- Pivot between the crank that drives a palletizing robot's elbow and the rod it pushes.
- Datum: the rod eye's inner face, on the pivot axis. The crank is on the negative side.
- Crank: a flat seat at -15 mm and a 70 mm bore, 27 mm long. Eight M10 threads on a 124 mm circle.
- Rod eye: 104 mm across and 66 mm wide. It holds a seal with a 48 mm lip between 1.5 and 8.5 mm, then two 40 x 68 x 19 mm tapered bearings between 9 and 55 mm.
- The bearings must be adjustable for preload, and the rod removable.
- Radial load: 66 kN at worst, reversing, centred at 32 mm.
- Yearly need: 200.

The crank is only 27 mm thick, too little for a plain pressed pin. At its seat the load gives 66 × 0.047 = 3.1 kN m. A 146 mm flange spreads this over eight M10 screws, with 4 × 3,100 / (8 × 0.124) = 12.5 kN on the worst. A 70 mm spigot, pressed into the bore, takes the sideways force.

The screw heads rise past the eye's face, but their circle leaves them 2 mm outside the eye.

The pin is highest stressed where the 40 mm bearing seat begins: 66,000 × 23 / 6,280 = 240 MPa, before any notch effect. That calls for 42CrMo4, turned, with its seats ground.

A sharp corner there, with a turning tool's 0.2 mm radius, would raise this about 2.4 times, to 580 MPa, and the reversing load would crack it; a sharp flange root would crack too. So the seat's corner has a 1 mm radius, the most that the bearing's chamfer clears, and the flange's root one of 3 mm, which ends level with the eye's face. Both are rolled after the seats are ground. Such a notch still doubles the stress, to about 2 × 240 = 480 MPa. Quenched and tempered, the steel bears some 400 MPa reversing, and rolling adds about a third, which makes 530 MPa.

The seat is 0.015 mm under size, so the bearings slide while they are set. An M35 fine thread with a slot for a tab washer takes the nut. With the nut off, the rod slides away.

CAD program (build123d, mm):

```python
"""Crank pin."""

import math
from functools import cache
from build123d import *

PRESS = 0.05
PUSH = 0.015
CLEAR = {3: 3.4, 4: 4.5, 5: 5.5, 6: 6.6, 8: 9, 10: 11, 12: 13.5, 16: 17.5, 24: 28}
EYE_WIDE = 66
EYE_GAP = 3
EYE_LIP = 9
EYE_BEARING, EYE_SEAL = (40, 68, 19), (48, 62, 7)  # 32008
CRANK_PIN_FLANGE, CRANK_PIN_T, CRANK_PIN_SPIGOT, CRANK_PIN_BOLTS = 146, 12, 70, (124, 8, 15)
CAP_SPIGOT = 11


def radial(centre, length, angle):
    return centre[0] + length * math.cos(math.radians(angle)), centre[1] + length * math.sin(math.radians(angle))


def circle_of(bolts, centre=(0, 0)):
    across, count, first = bolts
    return [radial(centre, across / 2, first + 360 * k / count) for k in range(count)]


def around(x, y, r):
    """A node of an outline that wraps a boss."""
    return x, y, 0, r


def outline(*nodes):
    """A face of lines and arcs, anticlockwise through corners (x, y, radius) and bosses (see around)."""
    nodes = [(*n, 0, 0)[:4] for n in nodes]
    runs = []
    for a, b in zip(nodes, nodes[1:] + nodes[:1]):
        span = Vector(b[0] - a[0], b[1] - a[1])
        way = span.normalized().rotate(Axis.Z, -math.degrees(math.asin((b[3] - a[3]) / span.length)))
        out = Vector(way.Y, -way.X)
        runs.append([Vector(*a[:2]) + out * a[3], Vector(*b[:2]) + out * b[3], way])
    arcs = []
    for node, before, after in zip(nodes, runs[-1:] + runs, runs):
        back = node[2] * math.tan(math.radians(before[2].get_angle(after[2])) / 2) if node[2] else 0
        before[1], after[0] = before[1] - before[2] * back, after[0] + after[2] * back
        arcs.append([Edge.make_tangent_arc(before[1], before[2], after[0])] if node[2] or node[3] else [])
    return Face(Wire([e for arc, run in zip(arcs, runs) for e in (*arc, Edge.make_line(*run[:2]))]))


def prism(face, low, high):
    return Solid.extrude(Pos(0, 0, low) * face, (0, 0, high - low))


def turned(*profile):
    """A solid about Z from (diameter, z) or (diameter, z, corner radius)."""
    return Solid.revolve(Plane.XZ * outline(*[(p[0] / 2, *p[1:]) for p in profile]), 360, Axis.Z)


def rod(d, low, high, at=(0, 0)):
    return Solid.make_cylinder(d / 2, abs(high - low), Plane((*at, min(low, high))))


def drilled(d, spots, low, high):
    return [rod(d, low, high, at) for at in spots]


def cut(*rooms, on=Plane.XY):
    add([on * room for room in rooms], mode=Mode.SUBTRACT)


ACROSS = Plane((0, 0, 0), x_dir=(0, 1, 0), z_dir=(1, 0, 0))  # for outlines of height and depth


def threaded_end(seat, start, washer, thread, length=14):
    """A bearing seat, a relief and a fine thread for a slotted nut, whose tab washer lies at washer."""
    shoulder = washer - 4
    return [(seat, start), (seat, shoulder - 1), (seat - 2, shoulder), (thread - 2.4, shoulder), (thread - 2.4, shoulder + 3), (thread, shoulder + 3), (thread, shoulder + length - 1), (thread - 2, shoulder + length)]


def stub(face, wide, root=EYE_GAP, travel=0):
    """Seal land, bearing seat and thread for an eye of that width whose inner face lies at face. The cones slide on the seat; with travel, the inner one stays so far off the land."""
    land, seat = face + EYE_LIP - travel, EYE_BEARING[0] - PUSH
    return [(EYE_SEAL[0], face - root), (EYE_SEAL[0], land - 1), (EYE_SEAL[0] - 1, land), *threaded_end(seat, land, face + wide - CAP_SPIGOT, 35)]


def solid_of(profile, hole=0):
    return turned((hole, profile[0][1]), *profile, (hole, profile[-1][1]))


def keyway_of(profile):
    """The tab washer's slot in a threaded end: the radius of its floor, and where it starts and ends."""
    return profile[-2][0] / 2 - 3, profile[-5][1] + 3, profile[-1][1]


def washer_keyway(profile):
    floor, start, end = keyway_of(profile)
    return ACROSS * prism(outline(around(0, start, 3), around(0, end + 5, 3)), floor, floor + 10)


CRANK_PIN_BACK = -EYE_GAP - CRANK_PIN_T
ROOT_R, SEAT_R = 3, 1  # at the flange's root and the bearing seat's start, both rolled after grinding; the bearing's chamfer clears no more than 1
CRANK_STUB = stub(0, EYE_WIDE)
CRANK_STUB[0] += (ROOT_R,)
CRANK_STUB[3] += (SEAT_R,)
CRANK_PIN = [(CRANK_PIN_SPIGOT - 1, CRANK_PIN_BACK - 25), (CRANK_PIN_SPIGOT + PRESS, CRANK_PIN_BACK - 23), (CRANK_PIN_SPIGOT + PRESS, CRANK_PIN_BACK), (CRANK_PIN_FLANGE, CRANK_PIN_BACK),
             (CRANK_PIN_FLANGE, -EYE_GAP - 1), (CRANK_PIN_FLANGE - 2, -EYE_GAP), *CRANK_STUB]


@cache
def make_crank_pin():
    with BuildPart() as pin:
        add(solid_of(CRANK_PIN))
        cut(washer_keyway(CRANK_PIN), *drilled(CLEAR[10], circle_of(CRANK_PIN_BOLTS), CRANK_PIN_BACK, 0))
    return pin.part


result = make_crank_pin()
```
